In a robot's elbow, one plate holds the encoder's read heads, the output shaft's tail bearing and the drive board. Heights z are from the joint's output face, angles from the cable side.

- It stands on four legs at z = 229.5, on 133 mm: M3 threads from 35°, 3 mm dowels at 55 and 235°, 6 proud.
- Two half-ring read heads, bore 52, 4.7 thick, must face the track from z = 224.8; M3 threads on 90 mm from 45°.
- Bearing 25 x 32 x 4, z = 224.8 to 228.8.
- The board stands 3 mm above on four M4 screws, 132 mm circle from 45°, and gives off heat through a soft thermal pad, 35 x 68 mm, that fills the gap at 180°, from 26 to 61 mm off the axis.
- A grommet for the central cables needs a 15 mm hole in a 3 mm web.
- A flat row of wires, 28.7 x 6.2 mm, passes the edge at 0° and must be tied there.

Stay within 158 mm diameter and below z = 237. It runs up to 60 K above room temperature. 200 a year.

The read heads and the bearing must share one centre, so both sit on one turned hub. 6061 also spreads the board's heat, through a plate 149 mm across and 6 mm thick.

The hub is 4.7 mm high, as thick as the heads, and 51.98 mm outside, so they centre on it with 0.02 mm of play.

Warm aluminium grows away from a steel bearing: 11e-6 x 32 x 60 = 0.02 mm, as much as a light press fit. The seat is therefore 32.02 mm, and the outer ring is bonded in against a shoulder with a 29 mm bore.

One dowel has a reamed hole and places the plate. The other has a radial slot with 0.5 mm of float each way, so it only sets the angle and the two never fight.

M3 heads are sunk 3.5 mm, clear of the board. M4 threads go through for its screws. Two 3.2 mm holes near the edge, 29.7 mm apart, take a cable tie round the row of wires.

The part in build123d (millimetres):

```python
"""Medium carrier."""

import math
from dataclasses import dataclass
from typing import NamedTuple
from build123d import *

class Ring(NamedTuple):
    """Screws or pins of one size, evenly spaced on a circle."""
    count: int
    size: float
    circle: float
    start: float = 0
    length: float = 0

    @property
    def angles(self):
        return [self.start + 360 * k / self.count for k in range(self.count)]

    @property
    def at(self):
        return [polar(self.circle / 2, a) for a in self.angles]


class Holes(NamedTuple):
    """Like holes in one face, whose z points out of the metal. kind: drill, tap or ream; sink: a counterbore's diameter and depth; cone: a countersink's diameter;
    fine: a thread's pitch, if it isn't coarse; run_out: pitches of drilled hole under a blind thread; edge: the break at a mouth that a hand meets."""
    name: str
    kind: str
    face: Plane
    at: list
    d: float
    depth: float
    through: bool = True
    sink: tuple = ()
    cone: float = 0
    fine: float = 0
    run_out: float = 3
    edge: float = 0

    @property
    def mouth(self):
        return self.sink[0] if self.sink else self.d

    @property
    def pitch(self):
        return self.fine or PITCH.get(self.d, 0)


class Outline(NamedTuple):
    """A rounded rectangle from x0 to x1, with corner radii r0 and r1 at these ends: also a circle, an oblong or a D."""
    x0: float
    x1: float
    half: float
    r0: float
    r1: float

    def grown(self, by):
        return Outline(self.x0 - by, self.x1 + by, self.half + by, max(self.r0 + by, 0), max(self.r1 + by, 0))


def polar(radius, angle):
    return radius * math.cos(math.radians(angle)), radius * math.sin(math.radians(angle))


def top(z):
    return Plane((0, 0, z), (1, 0, 0), (0, 0, 1))


PITCH = {3: 0.5, 4: 0.7, 5: 0.8, 6: 1, 8: 1.25, 10: 1.5}
TAP_DRILL = {3: 2.5, 4: 3.3, 5: 4.2, 6: 5, 8: 6.8, 10: 8.5}
CLEAR = {3: 3.4, 4: 4.5, 5: 5.5, 6: 6.6, 8: 9, 10: 11, 12: 13.5}
SINK = {3: 6.5, 4: 8, 5: 9.5, 6: 11, 8: 14, 10: 17.5}
DRILL_POINT = 140
CENTRING_PLAY = 0.02  # off the pilots that centre a read head and an output's code ring, and under the tail bearing, which slides
BEARING_FIT = 0.005  # on a ground journal, k5; the rotor's bearings have C3 clearance, of which 0.015 or more is left on average
TAIL_GAP = 0.02  # round the tail bearing, whose outer ring is bonded in: warm aluminium would let go of a pressed one
TRACK_RELIEF = 0.1  # off a seal's track that a bearing passes on its way to its journal
LEAD_IN = 0.5
SPIGOT = 3
BOARD_LIFT = 3
CARRIER_T = 6
BOARD_SCREW = 10
HEAD_T = 4.7
TRACK_GAP = 0.8
CLIP_T = 1.5
CLIP_GROOVE = (1.2, 1.6)
SHIM_T, BOSS_DEPTH = 0.2, 3  # the friction shim under a flexspline, and how far flexspline and circular spline enter their bearing
GROMMET_WEB = 3
TIE_T = 1
TIE_HOLE = 3.2
TIE_BACK = 5
DOWEL_FLOAT = 0.5  # a carrier's first dowel places it; the second only clocks it, in a slot that points at the first and gives that much each way
SHOE_ANGLES = (150, 210)
SHOE_SCREWS = [(80.5, -12), (80.5, 12)]
SHOE_SCREW = (3, 18)


class Harness(NamedTuple):
    """The two bus wires, the earth wire and the sleeve of signal cores. grommet: the hole for theirs."""
    name: str
    bus: float
    pitch: float
    grommet: float
    signal: float = 4

    @property
    def wires(self):
        """Use and pin -> diameter, place in a row, and place in the square bundle that fills a bore."""
        uses, unit = (("bus", -1), ("bus", 0), ("bus", 1), ("signal", 0)), self.pitch / math.sqrt(20)
        return {use: (self.bus if use[0] == "bus" else self.signal, k * self.pitch / 2, (k * unit, v * unit)) for use, k, v in zip(uses, (-3, -1, 1, 3), (1, -3, 3, -1))}

    @property
    def half(self):
        """Of the row's width."""
        return 1.5 * self.pitch + self.bus / 2


THICK, THIN = Harness("Large", 6.2, 7.5, 22), Harness("Small", 4, 4.8, 15)


class Plug(NamedTuple):
    """A keyed socket on a board, with its plug. hole: what the board has for a power socket's pin."""
    pins: int
    pitch: float
    length: float
    width: float
    height: float
    hole: float = 0

    @property
    def pins_at(self):
        return [((k - (self.pins - 1) / 2) * self.pitch, 0) for k in range(self.pins)]


PLUGS = {
    "Large bus plug": Plug(3, 9, 27, 10, 20, 4.5), "Large motor plug": Plug(3, 7.5, 24, 9, 20, 3.4),
    "Small bus plug": Plug(3, 6, 18, 7, 14, 3), "Small motor plug": Plug(3, 4, 13, 5.5, 14, 1.8),
    "Signal plug": Plug(10, 2, 12, 8.3, 11.6), "Encoder plug": Plug(7, 1.25, 12, 4.5, 7), "Brake plug": Plug(2, 2, 6, 4.5, 8), "Sensor plug": Plug(2, 1.25, 4.3, 3.2, 7),
}


@dataclass(frozen=True, eq=False)
class Board:
    """A drive board and the encoder under it. sockets: use -> plug, x, y, angle of its row of pins."""
    name: str
    d: float
    bore: float
    posts: Ring
    head_d: float
    head_bore: float
    head_screws: Ring
    tracks: tuple  # outside of the output's ring, inside and outside of the motor's
    pad: tuple  # under the bridge: from x to x, and its width
    branch: Harness
    sockets: dict


LARGE_BOARD = Board("Large", 146, 44, Ring(4, 4, 132, 45, BOARD_SCREW), 104, 52, Ring(4, 3, 90, 45, 6), (70, 76, 96), (-61, -26, 68), THICK, {
    "bore bus": ("Large bus plug", -4, 46, 0), "bore signal": ("Signal plug", 18, 46, 0),
    "branch bus": ("Large bus plug", 39, -4, 90), "branch signal": ("Signal plug", 39, 18, 90),
    "motor": ("Large motor plug", -54, 0, 90), "brake": ("Brake plug", -16, -57, 0), "sensor": ("Sensor plug", 0, -57, 0), "encoder": ("Encoder plug", 16, -57, 0),
    "monitor encoder": ("Encoder plug", 10, 59, 0)})


@dataclass(eq=False)
class Drive:
    """One size of joint. z runs from the face of the link that its output is bolted to toward the lid."""
    name: str
    ratio: int
    rated: int
    peak: int
    speed: int
    # output flange, its seal, and the bolts from the reducer's output into it
    pilot: float
    flange: float
    flange_t: float
    flange_screws: Ring
    dowel: Ring
    seal_w: float
    land: float
    hub: float
    output_bolts: Ring
    # the housing's front bore and ledge, and the reducer in them
    bore: float
    ledge_bore: float
    z_ledge: float
    ledge_t: float
    case_screws: Ring
    z_motor: float
    gear_spigot: float
    cup: float  # the flexspline, or the cycloidal reducer's carrier
    cord: float
    gear_rings: tuple  # bores of the O-rings in the reducer's faces toward the ledge and toward the motor
    # output shaft and rotor shaft
    tube: float
    tube_bore: float
    shaft_bore: float
    front_bearing: tuple
    rear_bearing: tuple
    tail_bearing: tuple
    preload: tuple  # the wave spring's fitted and free height, and its force
    shaft_seal_w: float
    tail_seal: float
    # frameless motor and its case
    stator: float
    stack: float
    coil: float
    rotor: tuple
    case: float
    case_flange: float
    case_flange_t: float
    motor_screws: Ring
    plate: float
    plate_t: float
    plate_screws: Ring
    window: float  # between the rear plate's four legs
    lead: float
    lead_way: float
    # brake, encoder, board, and the harness in the bore
    brake: float
    brake_t: float
    brake_screws: Ring
    carrier: float
    board: Board
    harness: Harness
    # strain wave gears only
    cup_screws: Ring = None
    wave_screws: Ring = None

    def __post_init__(self):
        self.strain_wave = bool(self.cup_screws)
        self.z_out = self.flange_t + 1
        self.z_back = self.z_ledge + self.ledge_t
        self.z_hub = self.z_ledge - BOSS_DEPTH if self.strain_wave else self.z_out + 8
        self.z_cup = self.z_hub + SHIM_T
        self.z_seal = self.z_motor + SPIGOT + 1
        self.z_spring = self.z_seal + self.shaft_seal_w + 2
        self.z_front = self.z_spring + self.preload[0]
        self.z_room = self.z_front + self.front_bearing[2]
        self.z_stack = self.z_room + 2 + self.coil
        self.z_leads = self.z_stack + self.stack
        self.z_rear = self.z_leads + self.coil + 2
        self.z_end = self.z_rear + SPIGOT
        self.z_plate = self.z_end + self.plate_t
        self.z_brake = self.z_plate - 1.5
        self.z_bearing = self.z_brake - self.rear_bearing[2]
        self.z_disc = self.z_brake + 2 * CLIP_T
        self.z_ring = self.z_brake + self.brake_t + 1
        self.z_tail = self.z_ring + 5
        self.z_shim = self.z_tail + 1
        self.z_track = self.z_tail + 5
        self.z_support = self.z_track + TRACK_GAP
        self.z_tip = self.z_support + self.tail_bearing[2]
        self.z_carrier = self.z_support + HEAD_T
        self.z_deck = self.z_carrier + CARRIER_T
        self.z_board = self.z_deck + BOARD_LIFT
        self.z_nose = self.z_motor - 3 if self.strain_wave else self.z_motor - 24
        self.journal = self.tube - 1
        self.sleeve_seat = self.journal - 2
        self.track = self.front_bearing[0] - TRACK_RELIEF
        self.journals = (self.front_bearing[0] + BEARING_FIT, self.rear_bearing[0] + BEARING_FIT)
        self.clip = self.rear_bearing[0] - CLIP_GROOVE[0]
        self.brake_seat = self.rear_bearing[0] - 1
        self.brake_flats = self.brake_seat - 3
        self.ring_seat = self.brake_flats - 0.5
        self.nose = self.front_bearing[0] - 9
        self.nose_flats = self.nose - 4
        self.notch = 3 * PLUGS[self.board.sockets["motor"][0]].pitch + 1.5
        self.boss_t = self.cup_screws.size + 3.5 if self.strain_wave else 0
        self.legs = max(self.plate - 20, self.brake + 2)  # inside them
        self.carrier_screws, self.carrier_dowels = (Ring(count, 3, (self.plate + self.legs) / 2, start, length) for count, start, length in ((4, 35, 10), (2, 55, 2 * CARRIER_T)))
        self.way = (self.carrier + self.board.branch.bus) / 2 + 0.1  # where the branch's wires are tied to the carrier's edge
        self.tie_at = [(self.carrier / 2 - TIE_BACK, side * (self.board.branch.half + TIE_T / 2)) for side in (-1, 1)]


LARGE = Drive(
    "Large", ratio=185, rated=1500, peak=2500, speed=90,
    pilot=156, flange=200, flange_t=18, flange_screws=Ring(12, 10, 178, 0, 25), dowel=Ring(1, 8, 178, 15, 24), seal_w=12, land=148, hub=64, output_bolts=Ring(12, 10, 122, 15, 110),
    bore=220, ledge_bore=186, z_ledge=50, ledge_t=26, case_screws=Ring(12, 8, 203, 15, 35), z_motor=126, gear_spigot=160, cup=150, cord=1.5, gear_rings=(189, 162),
    tube=38, tube_bore=32, shaft_bore=43, front_bearing=(65, 85, 10), rear_bearing=(55, 72, 9), tail_bearing=(35, 44, 5), preload=(3, 6.5, 230), shaft_seal_w=8, tail_seal=47,
    stator=142, stack=45, coil=12, rotor=(72, 92), case=160, case_flange=185, case_flange_t=12, motor_screws=Ring(8, 6, 173, 22.5, 25),
    plate=160, plate_t=12, plate_screws=Ring(4, 4, 151, 18, 20), window=68, lead=5, lead_way=89.5,
    brake=122, brake_t=35, brake_screws=Ring(3, 5, 110, 90, 45), carrier=172, board=LARGE_BOARD, harness=THICK)
MEDIUM = Drive(
    "Medium", ratio=160, rated=640, peak=1100, speed=120,
    pilot=108, flange=150, flange_t=14, flange_screws=Ring(12, 8, 130, 0, 20), dowel=Ring(1, 6, 130, 15, 20), seal_w=12, land=108, hub=72, output_bolts=Ring(12, 8, 92, 15, 35),
    bore=170, ledge_bore=135, z_ledge=41, ledge_t=27, case_screws=Ring(12, 6, 154, 15, 60), z_motor=92, gear_spigot=124, cup=114, cord=1.5, gear_rings=(140, 140),
    tube=29, tube_bore=22, shaft_bore=33, front_bearing=(50, 65, 7), rear_bearing=(45, 58, 7), tail_bearing=(25, 32, 4), preload=(2.5, 5, 175), shaft_seal_w=7, tail_seal=37,
    stator=115, stack=40, coil=9, rotor=(56, 72), case=132, case_flange=168, case_flange_t=9, motor_screws=Ring(6, 6, 156, 30, 20),
    plate=143, plate_t=10, plate_screws=Ring(4, 4, 123.5, 18, 20), window=58, lead=4, lead_way=82,
    brake=104, brake_t=25, brake_screws=Ring(3, 4, 94, 90, 35), carrier=149, board=LARGE_BOARD, harness=THIN,
    cup_screws=Ring(10, 8, 56, 0, 25), wave_screws=Ring(4, 4, 41.5, 45, 20))


def half_section(corners):
    """The half section of a round piece: (diameter, z), with a third number for a chamfer, or a negative one for a radius."""
    with BuildSketch(Plane.XZ) as section:
        Polygon(*[(d / 2, z) for d, z, *_ in corners], align=None)
        for d, z, *edge in corners:
            if edge:
                corner = section.vertices().sort_by_distance((d / 2, z, 0))[0]
                chamfer(corner, edge[0]) if edge[0] > 0 else fillet(corner, -edge[0])
    return section.sketch


def outline(o, plane=Plane.XY):
    with BuildSketch(plane) as shape:
        if o.r0 == o.r1 == o.half == (o.x1 - o.x0) / 2:
            Circle(o.half)
        else:
            with BuildLine():
                left, right = o.x0 + o.r0, o.x1 - o.r1
                Line((left, -o.half), (right, -o.half))
                if o.r1 == o.half:
                    CenterArc((right, 0), o.r1, -90, 180)
                else:
                    CenterArc((right, o.r1 - o.half), o.r1, -90, 90)
                    Line((o.x1, o.r1 - o.half), (o.x1, o.half - o.r1))
                    CenterArc((right, o.half - o.r1), o.r1, 0, 90)
                Line((right, o.half), (left, o.half))
                CenterArc((left, 0), o.r0, 90, 180)
            make_face()
    return shape.sketch


def drilled_depth(h):
    """How far the full diameter of the drill goes."""
    if h.through:
        return h.depth + 0.5
    return h.depth + {"tap": h.run_out * h.pitch, "ream": 0.6, "drill": 0}[h.kind]


def drill_size(h):
    return {"tap": h.d - h.fine if h.fine else TAP_DRILL.get(h.d), "ream": h.d - 0.2, "drill": h.d}[h.kind]


def hole_shape(h):
    """What drill, tap, reamer and counterbore take away; threads are plain, at their major diameter."""
    if h.sink:
        steps = [(h.sink[0], 1), (h.sink[0], -h.sink[1]), (h.d, -h.sink[1])]
    elif h.cone:
        steps = [(h.cone + 2, 1), (h.d, (h.d - h.cone) / 2)]
    else:
        steps = [(h.d + 2.6, 1), (h.d, -0.3)] if h.kind == "ream" else [(h.d, 1)]
    if h.edge:
        steps[:1] = [(h.mouth + 2 * (h.edge + 1), 1), (h.mouth, -h.edge)]
    end, core = drilled_depth(h), drill_size(h)
    if h.through:
        steps += [(h.d, -end), (0, -end)]
    else:
        steps += [(h.d, -h.depth), (core, -h.depth), (core, -end), (0, -end - core / 2 / math.tan(math.radians(DRILL_POINT / 2)))]
    return Solid.revolve(half_section([(0, 1), *steps]).face(), 360, Axis.Z)


def drill(*patterns):
    for h in patterns:
        shape = hole_shape(h)
        with Locations(h.face), Locations(*h.at):
            add(shape, mode=Mode.SUBTRACT)


def sunk(size):
    """The counterbore that hides a socket head."""
    return SINK[size], size + 0.5


def tapped(name, face, ring, through=0, passes=0):
    """Threads for a ring of screws: through that much metal, or blind and two pitches deeper than screws that first pass so far."""
    return Holes(name, "tap", face, ring.at, ring.size, through or math.ceil(ring.length - passes + 2 * PITCH[ring.size]), bool(through))


def passing(name, face, ring, depth, sink=()):
    return Holes(name, "drill", face, ring.at, CLEAR[ring.size], depth, True, sink)


def outer_ring(size):
    """The bore of a shoulder that bears only on a ball bearing's outer ring."""
    return math.ceil((size[0] + size[1]) / 2)


def carrier_section(j):
    """Its hub centres the read heads outside, and the output shaft's tail bearing inside."""
    hub, seat, room, hole, web = j.board.head_bore - CENTRING_PLAY, j.tail_bearing[1] + TAIL_GAP, outer_ring(j.tail_bearing), j.harness.grommet, j.z_deck - GROMMET_WEB
    return [(seat, j.z_support, 0.3), (hub, j.z_support, 0.3), (hub, j.z_carrier), (j.carrier, j.z_carrier, LEAD_IN), (j.carrier, j.z_deck, LEAD_IN), (hole, j.z_deck, 0.3), (hole, web),
            (room, web), (room, j.z_tip), (seat, j.z_tip)]


def shoe_places():
    return [Rot(0, 0, angle) * Pos(0, 0, LARGE.z_deck) for angle in SHOE_ANGLES]


def carrier_holes(j):
    face, b = top(j.z_deck), j.board
    holes = [passing("screws", face, j.carrier_screws, CARRIER_T, sunk(3)), passing("read head screws", face, b.head_screws, CARRIER_T, sunk(b.head_screws.size)),
             Holes("dowel", "ream", face, j.carrier_dowels.at[:1], j.carrier_dowels.size, CARRIER_T), tapped("board screws", face, b.posts, CARRIER_T),
             Holes("cable tie", "drill", face, j.tie_at, TIE_HOLE, CARRIER_T)]
    shoes = [tuple((at * Pos(*p)).position)[:2] for at in shoe_places() for p in SHOE_SCREWS]
    return holes + [Holes("heat shoe screws", "tap", face, shoes, SHOE_SCREW[0], CARRIER_T)] * (j is LARGE)


def dowel_slot(j):
    """Its outline, and the radius and angle of its middle."""
    pins = j.carrier_dowels
    r = (pins.size + CENTRING_PLAY) / 2
    return Outline(-DOWEL_FLOAT - r, DOWEL_FLOAT + r, r, r, r), pins.circle / 2, pins.start + 180


j = MEDIUM

o, radius, angle = dowel_slot(j)
slot = outline(o)
with BuildPart() as carrier:
    revolve(half_section(carrier_section(j)), Axis.Z)
    drill(*carrier_holes(j))
    with BuildSketch(top(j.z_deck)):
        with PolarLocations(radius, 1, angle):
            add(slot)
    extrude(amount=CARRIER_T, dir=(0, 0, -1), mode=Mode.SUBTRACT)

result = carrier.part
```
